We need the base of a bench robot arm, 1,000 a year, for dry rooms. Datum: the first joint's upright axis at the mounting face, x rearward.

- Pedestal: four M8 on a 150 mm square, front pair at x = -47; 6 mm dowels at x = -44, y = ±57.
- Top face at 168: a 135 mm joint flange with a 108 mm spigot, 8 deep, and eight M5 on 120 mm. Its 80 mm square motor hangs down to 60.
- Two M8 stop posts at radius 86, 37° either side of the rear.
- A 40 x 94 x 4 mm cable plate, flush with the top, at x = 111.5. Its gland's nut, 36 mm across flats, sits under it and must not turn.
- A 110 x 136 mm connector panel at x = 134, centred at 86. Its fittings fill 82 x 112 mm behind it.
- A plate closes the bottom. Four earth terminals sit inside.

Allow 178 N m of twist and 300 N m of tilt.

The base is a box with a motor, leads and connectors inside, so it has to be hollow with inward lips. I cast it in A356 in a gravity die, on its side round a sand core. The bottom, top and rear openings hold the core, and the outside tapers 1.5° from the middle plane.

Walls are cast 7 mm thick. Milling the rear face flat leaves that wall 3.8 mm at the middle and 5.1 mm at the connector panel's M4 screws, which is thread enough for a light panel. The deck is 14 mm, because it carries the joint flange and gives the stop posts' M8 screws their thread. The 135 mm collar is wider than the 128 mm column, and a hollow blend leads one into the other.

The foot is 12 mm thick, and 9.5 mm under the screw heads. 300 N m over the 150 mm square is 2 kN, or 1 kN for each M8; over a corner it is 1.4 kN on one. A 1 mm relief between the sides leaves two strips to stand on, so it doesn't rock. One dowel gets a hole and the other a slot, which forgives their spacing.

Only seats, faces and holes are milled. The four earth points are spot-faced on the lip inside the rear wall.

CAD program (CadQuery, mm):

```python
"""Base."""

import math
import cadquery as cq

DRAFT, STOCK, LEAD_IN = 1.5, 1.5, 0.5  # castings' draft and machining stock; a seat's lead-in
PITCH = {3: 0.5, 4: 0.7, 5: 0.8, 6: 1, 8: 1.25}
CLEARANCE = {3: 3.4, 4: 4.5, 5: 5.5, 6: 6.6, 8: 9}
PLATE = 4


def polar(d, angles, x=0):
    return [(x + d / 2 * math.cos(math.radians(a)), d / 2 * math.sin(math.radians(a))) for a in angles]


def bolt_circle(d, count, start=0, x=0):
    return polar(d, [start + 360 * k / count for k in range(count)], x)


def both_sides(*points):
    return [(x, side * y) for x, y in points for side in (1, -1)]


def slope(degrees):
    return math.tan(math.radians(degrees))


BASE_TOP, BASE_FRONT, BASE_REAR, BASE_HALF, BASE_CORNER, BASE_EDGE, BASE_SHOULDER = 168, -58.5, 134, 64, 50, 6, 8
BASE_WALL, BASE_DECK, BASE_FLOOR, BASE_LIP = 7, 14, 14, 10
COLLAR_D, COLLAR_FROM, COLLAR_CONE, COLLAR_BLEND = 135, 151, 12, 16  # the collar runs into the column by a hollow blend
FOOT_FRONT, FOOT_REAR, FOOT_HALF, FOOT_T, FOOT_CORNER, FOOT_FILLET = -59, 140, 85, 12, 8, 4
FOOT_SQUARE, FOOT_FIRST, FOOT_SEAT, FOOT_SPOT, FOOT_NOTCH = 150, -47, 9.5, 17, 21  # four M8 on a 150 square, spot-faced in cast notches
FOOT_HOLES = both_sides((FOOT_FIRST, FOOT_SQUARE / 2), (FOOT_FIRST + FOOT_SQUARE, FOOT_SQUARE / 2))
(DOWEL_HOLE, DOWEL_SLOT), DOWEL_D, DOWEL_PLAY = both_sides((-44, 57)), 6, 3  # for ISO 2338 dowels, H7: a hole, and a slot that points to it
RELIEF_HALF, RELIEF = 63, 1  # the foot stands on two strips
RECESS = 4.5  # depth of the seat for the bottom plate
BOTTOM_INSET, BOTTOM_SCREWS, BOTTOM_THREAD = 5, both_sides((0, 53), (58, 53), (116, 53)), 8
REAR_OPENING = (84, 116)
REAR_Z = 86
REAR_SCREWS = [(u, v) for v in (-60, 0, 60) for u in (-49, 49)]  # across and up from the panel's middle
CONDUIT_X, TOP_PLATE = 111.5, (40, 94)
CONDUIT_OPENING = (37, 62, 9)  # its sides keep the gland's nut from turning, and a driver reaches the earth screws through it
TOP_SCREWS = both_sides((-11, 39), (11, 39))  # from the conduit's axis
J1_STOP_R, POST_ANGLE = 86, 37
POSTS = polar(2 * J1_STOP_R, (POST_ANGLE, -POST_ANGLE))
EARTH_LUGS, EARTH_SPOT, EARTH_Z = both_sides((122, 6.5), (122, 19.5)), 12, BASE_FLOOR - 1  # spot-faced on the lip inside the rear wall, and left bare
SPIGOT_D = 108
FLANGE_SCREWS = bolt_circle(120, 8, 22.5)
FLANGE_THREAD = 11.5


def boss(d, z0, z1, at=((0, 0),), on="XY"):
    """Round bosses between two heights over a plane."""
    return cq.Workplane(on).workplane(offset=min(z0, z1)).pushPoints(at).circle(d / 2).extrude(abs(z1 - z0))


def seat(d, mouth, floor, lead_in=LEAD_IN):
    """A fitting bore with its lead-in at the mouth."""
    way = math.copysign(lead_in, floor - mouth)
    return (
        cq.Workplane("XZ")
        .polyline([(0, mouth), (d / 2 + lead_in, mouth), (d / 2, mouth + way), (d / 2, floor), (0, floor)])
        .close()
        .revolve(360, (0, 0, 0), (0, 1, 0))
    )


def tapped(m, mouth, end, at):
    """Blind threads, drilled three pitches deeper."""
    floor = end + math.copysign(3 * PITCH[m], end - mouth)
    return boss(m, mouth, end, at).union(boss(m - PITCH[m], mouth, floor, at))


def shifted(points, dx):
    return [(x + dx, y) for x, y in points]


def rounded(length, width, r, z0, z1, at=(0, 0), on="XY"):
    outline = cq.Sketch().rect(length, width).vertices().fillet(r)
    return cq.Workplane(on).workplane(offset=z0).center(*at).placeSketch(outline).extrude(z1 - z0)


REAR = cq.Plane(origin=(BASE_REAR, 0, REAR_Z), xDir=(0, 1, 0), normal=(1, 0, 0))


def round_corners(body, front_r, rear_r):
    for side, r in ((-1, front_r), (1, rear_r)):
        body = body.edges("|Z").filter(lambda e: side * e.Center().x > 0 and abs(e.Center().y) > 1).fillet(r)
    return body


def base_prism(front, rear, half, front_r, rear_r, z0, z1):
    """The base is cast on its side, so its ends have their draft from the middle plane."""
    lean = half * slope(DRAFT)
    body = (
        cq.Workplane("XY", origin=(0, 0, z0))
        .polyline([(front, 0), (front + lean, -half), (rear - lean, -half), (rear, 0), (rear - lean, half), (front + lean, half)])
        .close()
        .extrude(z1 - z0)
    )
    return round_corners(body, front_r, rear_r)


def base_slab(low, high, half):
    """A slab across the base, low to high at its edges and thicker in the middle by the draft."""
    rise, wide = half * slope(DRAFT), 2 * half
    ends = [(0, low - rise), (wide, low + rise), (wide, high - rise), (0, high + rise), (-wide, high - rise), (-wide, low + rise)]
    return cq.Workplane("YZ", origin=(-200, 0, 0)).polyline(ends).close().extrude(400)


def column(inset, z0, z1):
    rear = BASE_REAR + STOCK + BASE_HALF * slope(DRAFT) - inset
    return base_prism(BASE_FRONT + inset, rear, BASE_HALF - inset, BASE_CORNER - inset, max(BASE_EDGE, inset / 2), z0, z1)


def bottom_prism(inset, z0, z1):
    front, rear, half = BASE_FRONT + inset + 1, BASE_REAR - inset, BASE_HALF - inset
    body = cq.Workplane("XY", origin=((front + rear) / 2, 0, z0)).rect(rear - front, 2 * half).extrude(z1 - z0)
    return round_corners(body, BASE_CORNER - inset, 14 - inset / 2)


def foot_notch(x, y):
    """A shallow seat round a bolt, open to the side, and at the front also ahead."""
    r = FOOT_NOTCH / 2
    lean = 3 * r * slope(2 * DRAFT)
    out = 1 if y > 0 else -1
    front, rear, inner, outer = x - r - (FOOT_NOTCH if x < 0 else 0), x + r, y - out * r, y + out * 2 * r
    return (
        cq.Workplane("XY")
        .polyline([(front, inner), (rear, inner), (rear + lean, outer), (front - lean, outer)])
        .close()
        .extrude(2 * FOOT_T)
        .edges("|Z")
        .fillet(r - 0.5)
        .cut(base_slab(-FOOT_T, FOOT_SEAT + STOCK / 2, FOOT_HALF))
    )


def base_foot():
    def at_column(edge):
        x, y, z = edge.Center().toTuple()
        return FOOT_T < z < FOOT_T + 3 and BASE_FRONT - 1 < x < FOOT_REAR and abs(y) < BASE_HALF + 0.1

    return (
        base_slab(-FOOT_T, FOOT_T, FOOT_HALF)
        .union(column(0, 0, COLLAR_FROM))
        .edges()
        .filter(at_column)
        .fillet(FOOT_FILLET)
        .intersect(base_prism(FOOT_FRONT, FOOT_REAR, FOOT_HALF, FOOT_CORNER, FOOT_CORNER, -FOOT_T, BASE_TOP))
        .intersect(base_slab(-STOCK, 2 * FOOT_T, FOOT_HALF))
    )


def base_collar(high):
    r, cone = COLLAR_D / 2, COLLAR_FROM - COLLAR_BLEND
    chord, blend_r = math.hypot(COLLAR_CONE, COLLAR_BLEND), 2 * COLLAR_BLEND
    sag = blend_r - math.sqrt(blend_r**2 - chord**2 / 4)
    hollow = (r - COLLAR_CONE / 2 - sag * COLLAR_BLEND / chord, cone + COLLAR_BLEND / 2 + sag * COLLAR_CONE / chord)
    outline = (
        cq.Workplane("XZ")
        .moveTo(0, cone)
        .lineTo(r - COLLAR_CONE, cone)
        .threePointArc(hollow, (r, COLLAR_FROM))
        .lineTo(r, high)
        .lineTo(0, high)
        .close()
    )
    corner = outline.vertices(cq.selectors.NearestToPointSelector((r, 0, COLLAR_FROM))).vals()
    profile = outline.val().fillet2D(FOOT_FILLET, corner)
    return cq.Workplane("XZ").add(profile).toPending().revolve(360, (0, 0, 0), (0, 1, 0))


def base_outside():
    high = BASE_TOP + STOCK + 2
    shoulders = (  # the shoulders are cast round
        cq.Workplane("XY")
        .box(4 * BASE_REAR, 2 * BASE_HALF, 2 * BASE_TOP)
        .edges("|X")
        .fillet(BASE_SHOULDER)
        .translate((0, 0, high - BASE_TOP))
    )
    outside = (
        column(0, 1.5 * FOOT_T, high)
        .intersect(shoulders)
        .union(base_collar(high))
        .intersect(base_slab(0, BASE_TOP + STOCK, COLLAR_D / 2))
        .union(base_foot())
    )
    for x, y in FOOT_HOLES:
        outside = outside.cut(foot_notch(x, y))
    return outside


def base_core():
    """The room inside, with the three openings through which the sand core is held."""
    return (
        column(BASE_WALL, BASE_FLOOR, BASE_TOP - BASE_DECK)
        .faces("<Z or >Z")
        .edges()
        .fillet(3)
        .union(bottom_prism(BASE_WALL + BASE_LIP, -25, 2 * FOOT_T))
        .union(boss(SPIGOT_D - 2 * STOCK - 3, BASE_TOP - 2 * BASE_DECK, BASE_TOP + 25))
        .union(rounded(*REAR_OPENING, 10, -2 * BASE_WALL, 25, on=REAR))
    )


base = base_outside().cut(base_core())
base = base.intersect(cq.Workplane("XY").box(400, 400, BASE_TOP, centered=(True, True, False)))

# the rear face is milled above the foot
base = base.cut(
    cq.Workplane("XY", origin=(BASE_REAR, 0, FOOT_T + FOOT_FILLET)).box(20, 200, 200, centered=(False, True, False))
)

base = (
    base.cut(cq.Workplane("XY").box(400, 2 * RELIEF_HALF, 2 * RELIEF))
    .cut(bottom_prism(BOTTOM_INSET, 0, RECESS))
    .cut(tapped(4, RECESS, RECESS + BOTTOM_THREAD, BOTTOM_SCREWS))
    .cut(boss(4, RECESS, BASE_FLOOR, EARTH_LUGS))
    .cut(boss(EARTH_SPOT, EARTH_Z, BASE_FLOOR + 3, EARTH_LUGS))
    .cut(boss(CLEARANCE[8], 0, FOOT_T, FOOT_HOLES))
    .cut(boss(FOOT_SPOT, FOOT_SEAT, 2 * FOOT_T, FOOT_HOLES))
    .cut(boss(DOWEL_D, 0, FOOT_T + FOOT_FILLET, [DOWEL_HOLE]))
    .cut(cq.Workplane("XY").center(*DOWEL_SLOT).slot2D(DOWEL_PLAY + DOWEL_D, DOWEL_D, 90).extrude(FOOT_T + FOOT_FILLET))
    .cut(seat(SPIGOT_D, BASE_TOP, BASE_TOP - BASE_DECK - 3))
    .cut(tapped(5, BASE_TOP, BASE_TOP - FLANGE_THREAD, FLANGE_SCREWS))
    .cut(boss(8, BASE_TOP, BASE_TOP - BASE_DECK - 3, POSTS))
    .cut(rounded(TOP_PLATE[0] + 1, TOP_PLATE[1] + 1, 6.5, BASE_TOP - PLATE, BASE_TOP, (CONDUIT_X, 0)))
    .cut(rounded(*CONDUIT_OPENING, BASE_TOP - BASE_DECK - 3, BASE_TOP, (CONDUIT_X, 0)))
    .cut(boss(4, BASE_TOP, BASE_TOP - BASE_DECK, shifted(TOP_SCREWS, CONDUIT_X)))
    .cut(boss(4, 0, -BASE_WALL - 0.5, REAR_SCREWS, REAR))
)

result = base
```
